A motor rotor carries three rows of magnet tiles, bonded to a round steel core. Between neighbouring rows lies one piece that places the tiles while the adhesive sets and then stays in.

1. Core: 45 mm across, 111 mm long.
2. Tiles: eight a row, 36 mm long, 38 degrees of arc, from radius 22.5 to 26.5, at a pitch of 45 degrees.
3. Each row is turned 5 degrees on from the row before it, to even out cogging.
4. A glass band is wound over the tiles at 53 mm diameter; nothing may press on it from inside.
5. It must not lead magnetic flux from tile to tile.
6. Up to 4000 rpm and about 100 °C.
7. Two per rotor, 800 a year.

Three rows of 36 mm on a 111 mm core leave 1.5 mm between rows, so the piece is a ring 1.5 mm thick with teeth on both faces. Eight teeth a side reach 6 mm into the 7 degree gaps between tiles. The teeth on one face are turned 5 degrees against those on the other, so the stagger is built in and needs no fixture.

Glass-filled PBT is non-magnetic, keeps its shape at 100 °C and moulds these small teeth repeatably. Each half of the mould forms one row of teeth, and half a degree of taper lets them go.

The teeth are 0.15 mm narrower than their gaps, for adhesive and tile tolerance. The bore is 45.15 mm, to slide along the core. The outside is 51 mm, which keeps it 1 mm below the band all round.

CAD program (CadQuery, mm):

```python
"""Magnet spacer. Lies between two rows of magnets. Its teeth keep their pitch, and those behind are turned on by the stagger."""

import math
import cadquery as cq

CORE_D = 45
STAGGER = 5
POLES = 8
MAGNET_ARC = 38
SPACER_T, SPACER_D, SPACER_TOOTH_L, SPACER_PLAY = 1.5, 51, 6, 0.15


def tan(degrees):
    return math.tan(math.radians(degrees))


def tube(bore, outside, length):
    return cq.Workplane("XY").circle(outside / 2).circle(bore / 2).extrude(length)


gap = 360 / POLES - MAGNET_ARC
half = [(r, r * tan(gap / 2) - SPACER_PLAY / 2) for r in (CORE_D / 2 + SPACER_PLAY, SPACER_D / 2 - SPACER_PLAY)]
spacer = tube(CORE_D + SPACER_PLAY, SPACER_D, SPACER_T)
for z, way, turn in ((0, -1, 0), (SPACER_T, 1, STAGGER)):
    tooth = (
        cq.Workplane("XY", origin=(0, 0, z))
        .polyline([(x, -y) for x, y in half] + half[::-1])
        .close()
        .extrude(way * SPACER_TOOTH_L, taper=0.5)
    )
    for i in range(POLES):
        spacer = spacer.union(tooth.rotate((0, 0, 0), (0, 0, 1), turn - gap / 2 + i * 360 / POLES))

result = spacer
```
